- This is the fixed half of a split clamp that holds a welding torch on a robot. The other half comes off to change the torch.
- Datum: the torch's axis.
- Torch: an insulating sleeve 30 mm across, between two collars 34 mm apart. A 5.9 mm peg stands 5 mm out of its middle, toward the bracket, and sets the torch's angle.
- Bracket: a flat leg 50 mm wide, 21 mm from the axis. It sends two M5 screws, 19 mm to each side, and two 4 mm dowels, 12 mm up and down the axis, which reach in to 16.5 mm from it.
- Other half: pulled on by four M5 screws, 19 mm to each side and 10 mm up and down. The halves must not meet before they grip.
- Load: 120 N from the torch and its hose in a hard stop.
- Near the arc; 300 a year.

The bracket and the sleeve leave a block 50 mm wide, 33.8 mm high and 20.5 mm deep, with half of a 30 mm bore in it. It is milled from 6061-T6 bar, tumbled and anodised.

The height leaves 0.1 mm to the collar at each end. A block of the full 34 mm has no play there, and the torch may jam or not go in at all. The other half's designer is asked for the same 33.8 mm. The lower collar is 46 mm across and reaches 2 mm under the bracket's leg, so the bracket's designer is asked to bring the leg's lower end up 0.1 mm, flush with the block.

The split face stops 0.5 mm short of the axis. With the same on the other half, a 1 mm gap remains, so the screws squeeze the sleeve and not the metal.

All six M5 threads run right through the block. The bracket's screws enter from the back and the clamp's from the front. They stand close to the bore, with 1.5 mm of metal beside the thread at the split face, because the block can't be wider than the leg.

Behind the bore 6 mm of metal is left. A 6 mm hole there takes the peg. The two dowel holes are a slip fit, and their dowels end 1.5 mm short of the sleeve, so its insulation stays whole.

The model, in build123d:

```python
"""Torch cradle."""

from math import radians, tan
from typing import NamedTuple
from build123d import *

X = Vector(1, 0, 0)
Y = Vector(0, 1, 0)
CUT = Mode.SUBTRACT
SLIP = 0.02  # added to the hole that a dowel slides into
PITCH = {3: 0.5, 4: 0.7, 5: 0.8, 6: 1, 8: 1.25, 10: 1.5, 12: 1.75, 16: 2}


def corners(width, height, x=0, y=0):
    return [(x + i * width / 2, y + j * height / 2) for i, j in ((1, 1), (-1, 1), (-1, -1), (1, -1))]


class Holes(NamedTuple):
    """Like holes that enter at a plane and run against its normal."""

    name: str
    plane: Plane
    at: list
    d: float
    depth: float
    kind: str = "drill"  # or "tap", "ream"
    through: bool = True
    head: tuple = ()  # counterbore: diameter, depth
    fine: float = 0  # pitch, if not coarse

    @property
    def pitch(self):
        return self.fine or PITCH[self.d]

    @property
    def drilled(self):
        return self.depth if self.through else self.depth + (3 * self.pitch if self.kind == "tap" else 1.5)


def tapped(name, plane, at, m, depth, through=False, fine=0):
    return Holes(name, plane, at, m, depth, "tap", through, fine=fine)


def reamed(name, plane, at, d, depth, through=False):
    return Holes(name, plane, at, d, depth, "ream", through)


CRANK_W = 50
CLAMP_L, CLAMP_H, CLAMP_BORE, CLAMP_GAP, CLAMP_AT = 21, 33.8, 30, 0.5, corners(38, 20)  # the height leaves 0.1 to each of the sleeve's collars
CRADLE_AT = [(s * CLAMP_AT[0][0], 0) for s in (1, -1)]
TORCH_DOWEL = (4, 20)
TORCH_DOWEL_AT = [(0, 12), (0, -12)]
SLEEVE_PEG = (6, 5)
CRADLE_TAPS = tapped("clamp", Plane((CLAMP_L, 0, 0), Y, X), CLAMP_AT + CRADLE_AT, 5, CLAMP_L - CLAMP_GAP, True)
CRADLE_DOWELS = reamed("torch dowel", CRADLE_TAPS.plane, TORCH_DOWEL_AT, TORCH_DOWEL[0] + SLIP, CLAMP_L - CLAMP_BORE / 2 + 0.5, True)
CRADLE_PEG = CRADLE_DOWELS._replace(name="sleeve peg", at=[(0, 0)], d=SLEEVE_PEG[0])


def sketch(plane, points, round_by=0):
    """A polygon; a third number rounds that corner, round_by all of them."""
    with BuildSketch(plane) as outline:
        Polygon(*[p[:2] for p in points], align=None)
        if round_by:
            fillet(outline.vertices(), round_by)
        for u, v, r in [p for p in points if len(p) == 3]:
            fillet(outline.vertices().sort_by_distance((u, v, 0))[0], r)
    return outline.sketch


def turned(points, plane=Plane.XY, mode=Mode.ADD):
    """Revolves an outline of (radius, height) about the plane's normal."""
    revolve(sketch(Plane(plane.origin, plane.x_dir, -plane.y_dir), points), Axis(plane.origin, plane.z_dir), mode=mode)


def drill(*patterns):
    """Cuts hole patterns; threads are drawn at their major diameter."""
    for h in patterns:
        r = h.d / 2
        core = r - h.pitch / 2 if h.kind == "tap" else r - 0.1 * (h.kind == "ream")
        mouth = [(h.head[0] / 2, 1), (h.head[0] / 2, -h.head[1]), (r, -h.head[1])] if h.head else [(r, 0.3)]
        if h.through:
            floor = [(r, -h.depth - 0.3), (0, -h.depth - 0.3)]
        else:
            floor = [
                *([(r, -h.depth), (core, -h.depth)] if core < r else []), (core, -h.drilled), (0, -h.drilled - core * tan(radians(20)))
            ]
        with BuildPart(mode=Mode.PRIVATE) as tool:
            turned([(0, mouth[0][1]), *mouth, *floor])
        with Locations(h.plane), Locations(*h.at):
            add(tool.part, mode=CUT)


def clamp_outline(side, plane=Plane.XY):
    """One half of the split torch clamp: side is -1 for the cap, 1 for the cradle."""
    with BuildSketch(plane) as outline:
        with Locations((side * (CLAMP_L + CLAMP_GAP) / 2, 0)):
            Rectangle(CLAMP_L - CLAMP_GAP, CRANK_W)
        Circle(CLAMP_BORE / 2, mode=CUT)
    return outline.sketch


with BuildPart() as cradle:
    extrude(clamp_outline(1), CLAMP_H / 2, both=True)
    drill(CRADLE_TAPS, CRADLE_DOWELS, CRADLE_PEG)

result = cradle.part
```
